A clear cup beside a spindle cylinder holds 60 ml of oil, without pressure, to make up what the cylinder loses, and this part is its bottom. Taking the cup's upright axis and the underside of the lower gasket as datum, a tube 48 mm outside and 42 mm inside stands on that gasket, squeezed to 1.2 mm; an M6 stud on the axis enters 9 mm and pulls lid and tube down; and a horizontal R1/8 nipple, which feeds the cylinder and carries the cup, meets a face 24.5 mm from the axis, centred 7.5 mm below the datum. No oil may leak between -5 and 60 °C, and 3,000 are needed a year.

One round piece has to seat the tube, anchor the stud and turn the oil sideways into the nipple. It is turned and parted from 6061-T6 bar, 52 mm in diameter and 17 mm thick, and left bare.

A recess 48.4 mm wide and 2 mm deep centres the tube with 0.2 mm a side. The squeezed gasket takes 1.2 mm of the depth, so the tube still stands 0.8 mm inside the rim.

The M6 thread is 10.5 mm deep for the stud's 9 mm. Its hole is blind, so oil can't escape along the stud.

Oil leaves by a 5 mm hole 14 mm from the axis. That lies inside the tube's bore and clear of the stud, and it goes down 7.5 mm to meet the side port. A 12 mm spot face gives the port a flat start on the round side.

The part in FreeCAD (millimetres):

```python
"""Cup base. z = 0 is its underside; the brief's datum, the underside of the lower gasket, is at z = 15."""

import math

import FreeCAD as App
import Part
from FreeCAD import Vector

# Threads: d, pitch, core
M6 = (6, 1, 5)
G18 = (9.73, 0.907, 8.8)  # ISO 228 G1/8
PORT = {G18: 8.5}  # tapped depth of its port, ISO 1179-1
EDGE = 0.5
CUP_D = 52
BASE_T = 17
CUP_PORT = 7.5
CUP_FACE = 24.5
BASE_RECESS, BASE_RECESS_D, CUP_WAY_D, CUP_WAY_R, CUP_SPOT_D = 2, 48.4, 5, 14, 12
STUD_TAP = 10.5
X = Vector(1, 0, 0)
Z = Vector(0, 0, 1)


def drill_point(d):
    return d / 2 / math.tan(math.radians(59))


def core_depth(thread, deep):
    d, pitch, core = thread
    return round(deep + 1.5 * pitch + 0.15, 1)


def drilled(d, deep, point, out):
    """A drilled hole, to cut from a face at point that looks along out."""
    hole = Part.makeCylinder(d / 2, deep, point, out * -1)
    tip = Part.makeCone(d / 2, 0, drill_point(d), point - out * deep, out * -1)
    return hole.fuse(tip)


def tapped(thread, point, out, deep=None):
    deep = deep or PORT[thread]
    d, pitch, core = thread
    hole = drilled(core, core_depth(thread, deep), point, out)
    return hole.fuse(Part.makeCylinder(d / 2, deep, point, out * -1)).removeSplitter()


floor = BASE_T - BASE_RECESS
base = Part.makeCylinder(CUP_D / 2, BASE_T)
rims = [e for e in base.Edges if isinstance(e.Curve, Part.Circle)]
base = base.makeChamfer(EDGE, rims)
base = base.cut(Part.makeCylinder(BASE_RECESS_D / 2, BASE_RECESS, Vector(0, 0, floor)))
base = base.cut(tapped(M6, Vector(0, 0, floor), Z, STUD_TAP))

port = Vector(CUP_FACE, 0, CUP_PORT)
base = base.cut(Part.makeCylinder(CUP_SPOT_D / 2, 5, port, X))
base = base.cut(tapped(G18, port, X))
base = base.cut(drilled(CUP_WAY_D, floor - CUP_PORT, Vector(CUP_WAY_R, 0, floor), Z))

result = base.removeSplitter()
Part.show(result)
```
